Design the inner plate of a lifting arch's leg, left and right, 300 a year. The arch stands at the back of a skidder and tilts to draw in logs.

Origin at the foot pin, x rearward, z along the upright arch.
- Foot: a boss of 150 diameter, welded in; the arch turns on it.
- Tilting cylinder: comes from the front on a 50 mm pin at (-210, 850). Its eye sits between this plate and an outer one, which share the load. It pushes with 165 kN and pulls with 100 kN.
- Face plate: closes the arch behind, with its front at x 120, from z 130 up.
- Top plate: lies on the leg at z 1,090.

The cylinder's eye needs open space in front of the leg. Logs bang against the arch all day.

The leg is a strut with a nose for the cylinder, so one profile in 20 mm S355 serves, laser-cut and then welded into the arch. It has no hand, and the same plate does for both legs.

The shaft of the leg is 260 wide, from x -140 to the face plate at 120. At the cylinder's height a nose runs forward to x -280. That leaves 45 of plate in front of the pin. Half the pull, 50 kN, shears it on two planes of 45 × 20, at 28 MPa. Half the push, 82 kN, presses the hole with 82 MPa. The nose runs back into the leg along slopes with 60 and 100 radii, because the load reverses with every bunch.

The pin's hole is cut at 44, and bored to its finished 50 after welding, in line with the outer plate's. Cut at 50 it would not surely take the pin. The pin has only 0.25 of play through both plates, and the laser's taper in 20 mm plate and the pull of the welds can use up more than that. The 3 left all round lets the boring bar true the hole. The outer plate's designer is asked to cut that plate's hole at 44 too, so that one pass trues both.

The foot is rounded about the boss. Its hole is 150.2, so the boss slips in before welding. The back edge starts at z 110, 20 below the face plate, which leaves a ledge for that weld.

The part in OpenSCAD (millimetres):

```openscad
// Arch leg plate.

$fn = 180;

PLATE = 20;
SLIP = 0.2;
ARCH_RAM_EYE = [-210, 850];
RAM_PIN = 50;
BORING = 6;  // left in the pin's hole, and bored out after welding
BOSS_D = 150;
ARCH_TOP = 1090;
ARCH_BACK = 120;
ARCH_SILL = 130;
LEG_FRONT = [
    [-140, 1010, 60], [-280, 920, 60], [-280, 790, 60], [-140, 620, 100],
    [-140, 150, 100], [-110, -110, 100], [110, -110, 100]
];
eps = 1;

function xy(p) = [p[0], p[1]];
function unit(v) = v / norm(v);

// The points of the arc that rounds corner p, on the way from a to b.
function corner(a, p, b, r) =
    let (
        into = unit(p - a),
        out = unit(b - p),
        angle = atan2(cross(into, out), into * out),  // positive to the left
        side = sign(angle),
        heading = atan2(into[1], into[0]),
        start = p - into * r * tan(abs(angle) / 2),
        centre = start + side * r * [-into[1], into[0]],
        steps = max(2, ceil($fn * abs(angle) / 360))
    )
    [for (i = [0 : steps])
        let (t = heading + angle * i / steps)
        centre + side * r * [sin(t), -cos(t)]];

// A polygon. A point's third number rounds that corner.
module outline(points) {
    n = len(points);
    polygon([
        for (k = [0 : n - 1])
            let (p = points[k])
            each len(p) > 2
                ? corner(xy(points[(k + n - 1) % n]), xy(p), xy(points[(k + 1) % n]), p[2])
                : [p]
    ]);
}

module hole(d, at = [0, 0]) {
    translate([at[0], at[1], -PLATE / 2 - eps])
        cylinder(d = d, h = PLATE + 2 * eps);
}

rotate([90, 0, 0])
    difference() {
        linear_extrude(height = PLATE, center = true)
            outline(concat(
                [[ARCH_BACK, ARCH_SILL - 20], [ARCH_BACK, ARCH_TOP], [LEG_FRONT[0][0], ARCH_TOP]],
                LEG_FRONT
            ));
        hole(BOSS_D + SLIP);
        hole(RAM_PIN - BORING, ARCH_RAM_EYE);
    }
```
